A serving robot carries its battery charger behind its rear panel. One carrier per robot, twelve a year, holds the charger there so that both come away with the panel.

Datum: the middle of the panel's back, y up.
- The panel is 6 mm thick here, with 4.5 mm holes at (±101, -38) and (±101, -106) for M4x12 screws from outside.
- The charger measures 130 x 62 x 36 mm and weighs 0.42 kg. Its 3 mm ears take M3 screws on a rectangle of 100 x 74 mm.
- It gets warm and wants air behind it.
- A cord reel's flange ends at y = -21. The flat area of the panel ends at y = -121 and x = ±121.
- The charger must come off without touching the outside screws.

Between the reel and the lower end of the flat area there are 100 mm of height, so I centre the charger at y = -72. The carrier is a flat PETG frame of 222 x 88 mm, 4 mm thick, printed with its bosses up and no support.

Four 13 mm bosses take M4 inserts for the panel's screws. An M4x12 through 6 mm of panel leaves 6 mm of thread in the insert. Two 16 mm strips cross the open frame at x = ±50 and carry four 10 mm bosses with M3 inserts for the charger's ears.

All bosses are 8 mm high. That holds the charger 8 mm off the panel, and the open middle lets air pass behind it. The charger's own screws enter from inside, so it can be changed with the carrier in place.

The part in build123d (millimetres):

```python
"""Charger carrier."""

from build123d import *

M3_INSERT = 4.0
M4_INSERT = 5.6
FIELD_HEIGHT = 8
RIM_SCREW = (101, 138.5)
SCAN_SLOT = (196, 62, 88)
SLOT_CORNER = 9
SLOT_DEEP, LINER_WALL = 24, 3
SERVICE_FIELD_ROWS = (-38, -106)
CARRIER_THICK = 4
BOSS_HEIGHT = 8
CHARGER = (130, 62, 36)
CHARGER_AT = (0, -72)
EAR = 6


def four(x, y):
    return [(x, y), (-x, y), (-x, -y), (x, -y)]


def moved(spots, by):
    return [(x + by[0], y + by[1]) for x, y in spots]


def field_screws(rows):
    return [(side * RIM_SCREW[0], row) for row in rows for side in (1, -1)]


CHARGER_SCREWS = four(CHARGER[0] / 2 - 15, CHARGER[1] / 2 + EAR)
CUT = Mode.SUBTRACT
MIDDLE = [(0, 0)]


def block(wide, high, corner, z0, z1, at=MIDDLE, mode=Mode.ADD, plane=Plane.XY):
    """Rectangles with round corners, extruded from z0 to z1."""
    with BuildSketch(plane.offset(z0)) as outline:
        with Locations(*at):
            RectangleRounded(wide, high, corner) if corner else Rectangle(wide, high)
    extrude(outline.sketch, z1 - z0, dir=plane.z_dir, mode=mode)


def bosses(diameter, z0, z1, at=MIDDLE, mode=Mode.ADD, plane=Plane.XY):
    with BuildSketch(plane.offset(z0)) as outline:
        with Locations(*at):
            Circle(diameter / 2)
    extrude(outline.sketch, z1 - z0, dir=plane.z_dir, mode=mode)


def holes(diameter, z0, z1, at=MIDDLE, plane=Plane.XY):
    bosses(diameter, z0, z1, at, CUT, plane)


rows = SERVICE_FIELD_ROWS
unit_screws = moved(CHARGER_SCREWS, CHARGER_AT)
lined = False

top, bottom = rows
wide, high, rise = SCAN_SLOT
with BuildPart() as plate:
    block(2 * RIM_SCREW[0] + 20, top - bottom + 20, 10, 0, CARRIER_THICK, [(0, (top + bottom) / 2)])
    block(2 * RIM_SCREW[0] - 20, top - bottom - 16, 8, 0, CARRIER_THICK, [(0, (top + bottom) / 2)], CUT)
    if lined:
        block(20, rise - top, 0, 0, CARRIER_THICK, [(side * RIM_SCREW[0], (rise + top) / 2) for side in (1, -1)])
        block(wide + 2 * LINER_WALL, high + 2 * LINER_WALL, SLOT_CORNER + LINER_WALL, 0, SLOT_DEEP - FIELD_HEIGHT, [(0, rise)])
        block(wide, high, SLOT_CORNER, 0, SLOT_DEEP, [(0, rise)], CUT)
    if unit_screws:
        block(16, top - bottom, 0, 0, CARRIER_THICK, [(x, (top + bottom) / 2) for x in sorted({x for x, y in unit_screws})])
        bosses(10, 0, BOSS_HEIGHT, unit_screws)
        holes(M3_INSERT, 0, BOSS_HEIGHT, unit_screws)
    bosses(13, 0, BOSS_HEIGHT, field_screws(rows))
    holes(M4_INSERT, 0, BOSS_HEIGHT, field_screws(rows))

result = plate.part
```
